- Sets the height of one ball nut under a lifting platform, so that three nuts share the load.
- The three screws have 5 mm lead and turn together through 24-tooth pinions. A pinion can be refitted one tooth on.
- Datum: the screw's axis. Above is a machined face 62 mm across with a 36 mm bore that centres the nut.
- Below is the nut's flange: 58 mm across, cut to 44 mm over flats, with a 36 mm body that passes up through this part.
- Four M6 screws on a 47 mm circle clamp the stack.
- Up to 5.3 kN presses through it, and 1.2 kN can pull the other way.
- Up to 3 mm of height is free.
- 3,000 a year.

Refitting a pinion by one tooth moves its nut 5 / 24 = 0.21 mm. The shim therefore only has to cover that step. A set from 1.7 to 1.9 mm, in steps of 0.02 mm, does so; the middle one is 1.8 mm.

The blank is laser-cut from DC01 sheet and ground on both faces, because rolled sheet doesn't hold hundredths of a millimetre. Mild steel is enough: 5.3 kN over about 1,000 mm² under the flange is 5 MPa.

The ring is 61 mm across, just inside the face above. Its 36.4 mm bore clears the nut's body, so the machined bore centres the nut and the shim doesn't. Four 6.6 mm holes pass the M6 screws.

CAD program (FreeCAD, mm):

```python
"""Nut shim."""

import math

import FreeCAD as App
import Part
from FreeCAD import Vector


def circle_of(radius, count, first=0):
    """Evenly spaced points on a bolt circle."""
    turns = [math.radians(first + 360 * k / count) for k in range(count)]
    return [(radius * math.cos(t), radius * math.sin(t)) for t in turns]


NUT_D = 36
NUT_SCREW_R = 23.5
SHIM_T = 1.8
TOWER_R = 31
CLEAR = {3: 3.4, 4: 4.5, 5: 5.5, 6: 6.6, 8: 9}

NUT_HOLES = circle_of(NUT_SCREW_R, 4, 45)


def make_nut_shim():
    """Times a screw. Each screw is gauged with its nut before fitting; one tooth of its pinion is 0.21 mm, and a shim from 1.7 to 1.9, in steps of 0.02, takes up the rest."""
    shim = Part.makeCylinder(TOWER_R - 0.5, SHIM_T)
    bore = Part.makeCylinder((NUT_D + 0.4) / 2, SHIM_T)
    holes = [Part.makeCylinder(CLEAR[6] / 2, SHIM_T, Vector(x, y, 0)) for x, y in NUT_HOLES]
    return shim.cut([bore] + holes)


result = make_nut_shim()
Part.show(result)
```
